The hub joins a track's sprocket to its drive shaft. Axial sizes run outward from the sprocket pack's inner face.

- Sprocket pack: 0 to 42, bore 78, five 9 mm holes on a 98 circle.
- Shaft: 25 k6, ends at 72, with a key 8 x 7 x 36 from 33.5 to 69.5, standing 3 proud.
- Inner stop: a 30 mm seal sleeve on the shaft, whose end face is at 32.
- Bearing housing: its fixed nose, 64 across, reaches out to 30, inside the pack. A shaft seal sits in it.
- An M10 bolt in the shaft's end pulls the hub inward, through a cap 44 across and 6 thick that lies on the hub's outer end.

Peak torque is 95 N m, both ways. Mud gets at the joint between turning and fixed parts, and must be kept from the seal. Two per robot, 120 a year.

The bearing housing reaches into the sprocket, so the hub has to be a cup: outside it centres the sprocket pack, inside it passes over the nose. I turn it from C45, which stands the key's pressure, and broach the keyway.

The seat is 77.9 mm for the 78 mm pack. The skirt's bore is 68 mm and the recess 32 mm deep, so 2 mm stays free round the nose and in front of it. That narrow bent gap is a labyrinth ahead of the seal.

A 114 mm flange, 12 mm thick, has five M8 threads, so screws from the inner side clamp the whole pack. The keyed bore is 42 mm long. Key load is 95 / 0.0125 = 7.6 kN on 28 × 3 mm, or 90 MPa.

The 44 mm boss leaves 6.2 mm over the keyway. It ends at 74, 2 mm past the shaft, so the end bolt pulls on the hub and not on the shaft's end.

CAD program (CadQuery, mm):

```python
"""Sprocket hub. Its skirt reaches back over the housing's nose, as a labyrinth in front of the seal."""

import cadquery as cq

TRACK_X = 290
TEETH = 10
BEARINGS = {"6001": (12, 28, 8), "7201": (12, 32, 10), "6203": (17, 40, 12), "6204": (20, 47, 14), "6205": (25, 52, 15)}
HOUSING_NOSE = 64
OUTER_BEARING = 274
SLEEVE_L = 12
SHAFT_D = 25
KEY_W = 8
KEYWAY_TO = 15.8
STAR_T = 20
RIM_WEB = 11
HUB_L = 74
HUB_D = 78
HUB_BOSS = 44
HUB_FLANGE_D = 114
HUB_FLANGE_T = 12
HUB_PCD = 98
LABYRINTH = 2
HUB_IN, HUB_FACE, HUB_BOLTS = TRACK_X - STAR_T / 2 - RIM_WEB, STAR_T + 2 * RIM_WEB, TEETH // 2
SLEEVE_AT = OUTER_BEARING + BEARINGS["6205"][2]

HUB_RECESS = SLEEVE_AT + SLEEVE_L - HUB_IN

r, skirt, seat, back = SHAFT_D / 2 + 0.01, HOUSING_NOSE / 2 + LABYRINTH, HUB_D / 2 - 0.04, HUB_FACE + HUB_FLANGE_T

# (r, z) section, chamfers included
section = [
    (skirt, 0.5), (skirt + 0.5, 0),
    (seat - 1, 0), (seat, 1),
    (seat, HUB_FACE),
    (HUB_FLANGE_D / 2, HUB_FACE),
    (HUB_FLANGE_D / 2, back - 0.5), (HUB_FLANGE_D / 2 - 0.5, back),
    (HUB_BOSS / 2, back),
    (HUB_BOSS / 2, HUB_L - 1), (HUB_BOSS / 2 - 1, HUB_L),
    (r + 0.5, HUB_L), (r, HUB_L - 0.5),
    (r, HUB_RECESS + 0.5), (r + 0.5, HUB_RECESS),
    (skirt, HUB_RECESS),
]
hub = cq.Workplane("XZ").polyline(section).close().revolve(360, (0, 0, 0), (0, 1, 0))

keyway = cq.Workplane("XY").box(KEYWAY_TO, KEY_W, HUB_L, centered=(False, True, False))
bolt_holes = (
    cq.Workplane("XY", origin=(0, 0, HUB_FACE))
    .polarArray(HUB_PCD / 2, 0, 360, HUB_BOLTS)
    .circle(8 / 2)  # tapped M8
    .extrude(HUB_FLANGE_T)
)

result = hub.cut(keyway).cut(bolt_holes)
```
